This plate carries the 200 W motor that turns a robot's forearm through a toothed belt, and lets the belt be tensioned. Datum: the motor's axis, with u along the belt.
- The housing has a round pocket, 94 mm across. In its floor are a window of 65 mm along u by 63 mm, with 8 mm corners, and four M4 threads at (±9, ±37.5).
- The motor's body stands through the window. Its face is level with the pocket's floor, with a 50 mm pilot and four holes for M5 on a 70 mm circle at 45°.
- A pulley 53 mm across begins 7 mm above that face.
- Tensioning travel: 3 mm in all.
- The window must stay covered throughout.
- Peak belt pull: 75 N. Yearly need: 400.

A flat plate does it: S235, 5 mm thick, laser-cut, tapped in a jig and zinc-plated. Thickness is held between two needs. The M5 motor screws want thread, and the pulley starts at 7 mm, so 5 mm gives six turns of thread and 2 mm of air.

The outline is a 90 mm disc. Moved 1.5 mm either way it still clears the 94 mm pocket by 0.5 mm, and it overlaps the window's rounded corners by about 2 mm at the end of its travel. A square-cornered plate that covered both window and slots wouldn't go into the pocket.

Four slots, 4.5 mm wide with 3 mm of travel, lie over the housing's threads and run along the belt. The middle hole is 50.3 mm, so the pilot locates the motor.

The part in OpenSCAD (millimetres):

```openscad
// J4 motor plate.

$fn = 192;

M4_CLEAR = 4.5;
MOTOR_PILOT = 50;
MOTOR_SCREW_CIRCLE = 70;
MOTOR_SCREW = 5;
TENSION_TRAVEL = 3;
J4_PLATE_R = 45;
J4_PLATE_T = 5;
J4_PLATE_SCREWS = [for (u = [-9, 9], v = [-37.5, 37.5]) [u, v]];

module ring(diameter, count, start = 0) {
    for (k = [0 : count - 1])
        rotate(start + 360 * k / count)
            translate([diameter / 2, 0])
                children();
}

module slots(spots, width, travel) {
    for (spot = spots)
        translate(spot)
            hull()
                for (u = [-travel / 2, travel / 2])
                    translate([u, 0])
                        circle(d = width);
}

module motor_screws() {
    ring(MOTOR_SCREW_CIRCLE, 4, 45)
        circle(d = MOTOR_SCREW);
}

linear_extrude(J4_PLATE_T)
    difference() {
        circle(r = J4_PLATE_R);
        slots(J4_PLATE_SCREWS, M4_CLEAR, TENSION_TRAVEL);
        circle(d = MOTOR_PILOT + 0.3);
        motor_screws();
    }
```
